A tracked chassis must show its type, serial number and ratings for its whole life, outdoors from -20 to 50 °C, in mud and under a pressure washer.

- The plate sits on the flat, painted steel wall of a side beam.
- Four 3 mm holes for drive rivets wait in that wall, at the corners of a rectangle 178 mm long and 101 mm high. The rivets' heads are 5.2 mm across.
- From the middle of that rectangle, the flat wall is free for 80 mm upward, 110 mm downward and 170 mm to each side.
- The text needs a clear field of at least 160 × 85 mm.
- It carries no load.
- One goes on each chassis, 100 a year.

Nothing loads this plate, so weather and legibility decide. I use 1 mm aluminium sheet, 5052-H32, which doesn't rust where the paint is scratched. It is laser-cut and painted; at 100 a year a stamping tool would not pay.

The plate is 192 × 115 mm, which puts each rivet 7 mm from the edges. Between the rivet heads a field of about 172 × 95 mm stays free for text. The corners are rounded to 3 mm so they don't catch a glove or a brush.

The holes are 3.5 mm for 3 mm rivets. That half millimetre takes up drilling errors in the beam, and also the difference in growth between aluminium and steel, under 0.1 mm over 178 mm. The 5.2 mm heads still cover the holes.

A blank plate would show nothing, and printed text would go with the paint. So the type, serial number and ratings are engraved through the paint and 0.2 mm into the aluminium, where they can still be read when the paint has worn; 0.8 mm of sheet stays under them. The capitals are about 6.6 mm high, and the smallest letters over 4 mm. The five lines, 16 mm apart, take about 70 mm in height and fit within the 160 × 85 mm field.

The ratings are the payload of 2500 kg and the highest oil pressures, 260 bar for the travel drives and 180 bar for the gauge cylinders. The serial number goes up by one with each chassis, so each plate is engraved with its own before it is riveted on.

The part in build123d (millimetres):

```python
"""Data plate."""

from build123d import *

LEFT, RIGHT = -1, 1
SIDES = BOTH = (LEFT, RIGHT)
LABEL_SIZE = (192, 115, 1)
RIVET_D = 3
RIVET_PLAY = 0.5
RIVET_EDGE = 7
LABEL_RIVETS = [(a * (LABEL_SIZE[0] / 2 - RIVET_EDGE), b * (LABEL_SIZE[1] / 2 - RIVET_EDGE)) for a in BOTH for b in BOTH]
SERIAL = "0001"  # goes up by one with each chassis
LABEL_TEXT = ["TYPE TRACK CHASSIS 2.5 t", f"SERIAL NO. {SERIAL}", "PAYLOAD 2500 kg", "TRAVEL DRIVES 260 bar", "GAUGE CYLINDERS 180 bar"]
TEXT_SIZE, TEXT_PITCH, TEXT_DEEP = 9, 16, 0.2
LABEL_FRONT = Plane(origin=(0, 0, -LABEL_SIZE[2] / 2), x_dir=(-1, 0, 0), z_dir=(0, 0, -1))  # the +z face lies on the beam

with BuildPart() as plate:
    with BuildSketch():
        RectangleRounded(*LABEL_SIZE[:2], 3)
        with Locations(*LABEL_RIVETS):
            Circle((RIVET_D + RIVET_PLAY) / 2, mode=Mode.SUBTRACT)
    extrude(amount=LABEL_SIZE[2] / 2, both=True)
    with BuildSketch(LABEL_FRONT):
        for k, line in enumerate(LABEL_TEXT):
            with Locations((0, ((len(LABEL_TEXT) - 1) / 2 - k) * TEXT_PITCH)):
                Text(line, TEXT_SIZE)
    extrude(amount=TEXT_DEEP, both=True, mode=Mode.SUBTRACT)  # engraved after painting

result = plate.part
```
